Please design the bottom closure of a small ball head. It shuts the housing and joins the head to a tripod. The datum is the housing's lower face, with up as positive.

The housing is black anodised aluminium, 26 mm across, with an M18 × 1 internal thread 6.5 mm deep from that face. Inside, a locking wedge 8 mm wide slides across the axis on your top face, which must lie flat at +5.5. It presses down with about 1.1 kN when the head is locked.

Below, the tripod's hub offers a flat 26 mm across with a 1/4-20 UNC steel stud standing 5.5 mm out of it. The stud must never touch the wedge. You have up to 8 mm of height between housing and hub. Users screw the head on and off by hand. We need 200,000 a year.

Everything here is round and threaded, so I turn it from 6061-T6 bar and anodise it black to match the housing.

A flange 26 mm across and 5 mm high continues the housing's outline and gives the hub a broad seat. Above it a spigot carries the M18 × 1 thread to +5.5. A relief 1.5 mm long and 16.6 across lets the threading tool run out, so the flange closes on the housing. About 3.4 mm of full thread remains. The ridges of the thread fill about three quarters of the cylinder along which they would shear, so the wedge's 1.1 kN over 0.75 × π × 17 × 3.4 = 136 mm² is some 8 MPa.

The 1/4-20 thread runs right through, 10.5 mm, so it can be tapped without a blind end. The 5.5 mm stud stops 5 mm below the wedge. The wedge is wider than the hole, so it slides across without dropping in.

Both threads are right-handed, so with a dry M18 × 1 thread the housing may turn off the plug when a user unscrews the head, leave it on the hub and let the wedge fall out. I therefore have that thread assembled with a medium-strength thread locker that cures on anodised aluminium. Even at 3 MPa, under half its usual strength on steel, two turns of it, 2 mm long, hold 3 × π × 17 × 2 × 8.5 = 2700 N mm, or 2.7 N m, where a hand on a 26 mm head gives some 2 N m. It goes on the two turns next to the relief, which takes the surplus and keeps it off the wedge's face.

The model, in CadQuery:

```python
"""Base plug. Z = 0 is the ball's centre; the housing's lower face, the brief's datum, lies at HEAD_SEAM."""

import cadquery as cq

MOUNT_D = 6.35
HEAD_D = 26
HEAD_SEAM = -18.5
HEAD_BOTTOM = -23.5
PLUG_D = 18  # M18 x 1, assembled with thread locker
FINE_PITCH = 1
PLUG_TOP = -13
RELIEF = 1.5
THREAD_LEAD = 0.6

PLUG_OUTSIDE = [(HEAD_D / 2 - 0.3, HEAD_BOTTOM), (HEAD_D / 2, HEAD_BOTTOM + 0.3), (HEAD_D / 2, HEAD_SEAM - 0.3), (HEAD_D / 2 - 0.3, HEAD_SEAM)]
RELIEF_D = PLUG_D - 1.4 * FINE_PITCH

result = (
    cq.Workplane("XZ")
    .polyline([
        (MOUNT_D / 2, HEAD_BOTTOM),
        *PLUG_OUTSIDE,
        (RELIEF_D / 2, HEAD_SEAM),
        (RELIEF_D / 2, HEAD_SEAM + RELIEF),
        (PLUG_D / 2, HEAD_SEAM + RELIEF),
        (PLUG_D / 2, PLUG_TOP - THREAD_LEAD),
        (PLUG_D / 2 - THREAD_LEAD, PLUG_TOP),
        (MOUNT_D / 2, PLUG_TOP),
    ])
    .close()
    .revolve(360, (0, 0, 0), (0, 1, 0))
)
```
